This shaft turns inside a tube flaring tool and carries a forming cone on an axis 0.5 to 1.5 mm off its own. Measure upwards from the face that takes the cone's thrust race, which is 21 mm across. The cone's 7.99 mm stem rises 21.25 mm and runs in two needle bearings, 12 mm outside, 10 and 8 mm long. A 2 x 20 mm spring pin at 12 mm, 4.5 mm from the stem's axis, retains it.

A 25 mm bore in the yoke guides the shaft's lower part. A thrust bearing, 10 mm bore and 18 mm outside, sits at 24.5 mm. The handle's hub starts at 64.75 mm, with a 10 mm bore 19 mm deep; its 4 mm cross pin is at 77.75 mm, and a 2.52 mm pressed pin sits square to that at 73.25 mm. Loads are 1,400 N and 8 N·m. Grease is renewed rarely. Quantity: 4,000 a year.

Guide, bearing seats and drive all belong on one piece, so that they stay true to each other. It is turned from 16MnCr5, cross-drilled, bored off centre, case hardened below the hub and ground.

The head is 24.9 mm across, 0.1 mm under its guide, and 24.5 mm tall. A groove 3 mm wide round it stores grease, since the guide is a plain bearing.

I set the offset at 1.2 mm. The race then reaches 11.7 mm from the shaft's axis, just inside the head's flat face, which ends at 11.95 mm.

The bearing seat is 11.98 mm for a press fit, with a tapered mouth. It is 22 mm deep, 0.75 mm more than the stem needs. Both bearings fit with a 3 mm gap between them, where the retaining pin crosses.

Above the head the shaft is 9.95 mm, and it enters the hub by 18 mm, 1 mm short of the floor. A small undercut at the head lets the grinding wheel run out.

The model, in CadQuery:

```python
"""Shaft. The origin is the head's lower face."""

import cadquery as cq

EDGE = 0.5
FLANGE_H = 6.5
FLANGE_Z = 63
HUB_Z = FLANGE_Z + FLANGE_H
ROLL_PIN_D = 4
ROLL_PIN_Z = 13
ECCENTRIC = 1.2
CONE_D = 22
CONE_LAND = 1
CONE_APEX = -12
CONE_H = CONE_D / 2 + CONE_LAND
CAGE_H = 2
RACE_H = 2.75
NEEDLE_H = 10
NEEDLE_SUNK, NEEDLE_GAP = 0.5, 3
RETAINER_D = 2
RETAINER_R = 4.5
RETAINER_Z = NEEDLE_SUNK + NEEDLE_H + NEEDLE_GAP / 2
HEAD_D, HEAD_H, SEAT_D, SEAT_DEPTH, SEAT_MOUTH = 24.9, 24.5, 11.98, 22, 12.5
GREASE_D, GREASE_W = 23, 3  # a groove round the head holds grease for its guide
UNDERCUT_W, UNDERCUT = 1, 0.3  # run-out for the grinding wheel
SHAFT_D = 9.95
SHAFT_IN_HUB = 18
CONE_BACK = CONE_APEX + CONE_H
HEAD_Z = CONE_BACK + CAGE_H + RACE_H
PIN_HOLE = 2.5
PIN_Z = 8.5

r, head, hub = SHAFT_D / 2, HEAD_D / 2, HUB_Z - HEAD_Z
top = hub + SHAFT_IN_HUB
groove = GREASE_D / 2
groove_low, groove_high = RETAINER_Z - GREASE_W / 2, RETAINER_Z + GREASE_W / 2

shaft = (
    cq.Workplane("XZ")
    .polyline([
        (0, 0), (head - EDGE, 0), (head, EDGE),
        (head, groove_low), (groove, groove_low), (groove, groove_high), (head, groove_high),
        (head, HEAD_H), (r - UNDERCUT, HEAD_H), (r - UNDERCUT, HEAD_H + UNDERCUT_W),
        (r, HEAD_H + UNDERCUT_W), (r, top - EDGE), (r - EDGE, top), (0, top),
    ])
    .close()
    .revolve(360, (0, 0, 0), (0, 1, 0))
)
shaft = (
    shaft.faces("<Z").workplane(origin=(ECCENTRIC, 0, 0))
    .cskHole(SEAT_D, SEAT_MOUTH, 60, depth=SEAT_DEPTH)
)

retainer_hole = (
    cq.Workplane("XZ").center(ECCENTRIC - RETAINER_R, RETAINER_Z)
    .circle(RETAINER_D / 2).extrude(HEAD_D, both=True)
)
roll_pin_hole = (
    cq.Workplane("XZ").center(0, hub + ROLL_PIN_Z)
    .circle(ROLL_PIN_D / 2).extrude(HEAD_D, both=True)
)
pin_hole = (
    cq.Workplane("YZ").center(0, hub + PIN_Z)
    .circle(PIN_HOLE / 2).extrude(HEAD_D, both=True)
)

result = shaft.cut(retainer_hole).cut(roll_pin_hole).cut(pin_hole)
```
